- Two of these, 300 mm apart, join a lift carriage to a blade frame and carry a mortar trough between the two.
- Datum: the lower rear edge of the trough; sizes run toward the wall and up.
- Trough: 109 mm deep toward the wall, flat underneath, with 5.5 mm holes at 30 and 85 mm. Its front lip overhangs at 101 mm up.
- Carriage plate: upright face 27.9 mm behind the datum, top edge 40.8 mm up, M6 screws at −13 and 27 mm.
- Blade frame: upright face at 135.6 mm, M6 screws at 11 and 57 mm.
- A tie bar between the arms meets each at 123 mm, 33 mm up, with an M6 screw.
- Load: 400 N backward at the blade's edge, 142 mm up, when the wall pushes at one blade end; also 10 kg of mortar.
- 400 a year. It is lifted, so mass counts.

The trough fills the straight line from carriage to blade, so the arm runs beneath it and rises at both ends. This U is laser cut from 12.7 mm aluminium 6061-T6. That thickness leaves room to tap M6 screws into its edges, so no brackets are needed.

The seat is 113 mm long, 2 mm clear of the trough at each end. The rear leg rises 40.8 mm, level with the carriage plate, and the front leg 79 mm, past the upper blade screw and below the lip. The front leg is 24.6 mm wide.

Under the trough the arm is 26 mm deep. The 400 N acts 155 mm above the middle of that section and bends it with 62 N m. Where an M5 trough screw is tapped into it, about 980 mm³ of section modulus remains, so the stress is about 65 MPa. The front leg is weakest at its lower M6 screw: 400 × 131 / (6.7 × 24.6² / 6) = 78 MPa, under a third of yield. The mortar's weight bends it the other way.

The model, in CadQuery:

```python
"""Head arm."""

import cadquery as cq

PLATE_13 = 12.7
BAR_25 = 25.4
CLEAR = {3: 3.4, 4: 4.5, 5: 5.5, 6: 6.6, 8: 9, 10: 10.5, 12: 12.5}
FRAME_L = 1920
FRAME_Z = 1165
FRAME_TOP = FRAME_Z + FRAME_L
LIFT_BUFFER = (30, 40)
BEAM_D = 44.45
BEAM_H = 76.2
BEAM_Y = -179
CARRIAGE_Z = FRAME_TOP - LIFT_BUFFER[1] - BEAM_H / 2
HEAD_Y, HEAD_PLATE = BEAM_Y - BEAM_D - PLATE_13, (326, 69.85)
ARM_Z = (2975, 3080)
ARM_ROOT_SCREWS = (2988, 3028)
ARM_TIP_SCREWS = (3012, 3058)
TROUGH_Y = -264
TROUGH_Z = 3001
TROUGH_W = 109
TROUGH_SCREWS = (-30, -85)
FACE_Y = -425
HEAD_TIE_Y = -387
HEAD_TIE_Z = 3034


def make_head_arm():
    """The origin lies on the trough's lower rear edge, in the middle of the arm's thickness; the wall lies toward -y."""
    root, tip, front = HEAD_Y - TROUGH_Y, FACE_Y + BAR_25 - TROUGH_Y, -TROUGH_W - 2
    low, high, shoulder = ARM_Z[0] - TROUGH_Z, ARM_Z[1] - TROUGH_Z, CARRIAGE_Z + HEAD_PLATE[1] / 2 - TROUGH_Z
    arm = (
        cq.Workplane("YZ")
        .polyline([(root, low), (root, shoulder), (2, shoulder), (2, 0), (front, 0), (front, high), (tip, high), (tip, low)])
        .close()
        .extrude(PLATE_13 / 2, both=True)
        .edges("|X")
        .edges(cq.selectors.BoxSelector((-PLATE_13, front - 1, -1), (PLATE_13, 3, high + 1)))
        .fillet(3)
    )
    for z, depth in zip(ARM_ROOT_SCREWS, (24, root - 2)):
        arm = (
            arm.copyWorkplane(cq.Workplane("XZ", origin=(0, root, z - TROUGH_Z)))
            .circle(6 / 2)
            .cutBlind(depth)
        )
    return (
        arm.copyWorkplane(cq.Workplane("XZ", origin=(0, tip, 0)))
        .pushPoints([(0, z - TROUGH_Z) for z in ARM_TIP_SCREWS])
        .circle(6 / 2)
        .cutBlind(-(front - tip))
        .copyWorkplane(cq.Workplane("XY"))
        .pushPoints([(0, v) for v in TROUGH_SCREWS])
        .circle(5 / 2)
        .cutBlind(-14)
        .copyWorkplane(cq.Workplane("YZ", origin=(-PLATE_13 / 2, HEAD_TIE_Y - TROUGH_Y, HEAD_TIE_Z - TROUGH_Z)))
        .circle(CLEAR[6] / 2)
        .cutBlind(PLATE_13)
    )


result = make_head_arm()
```
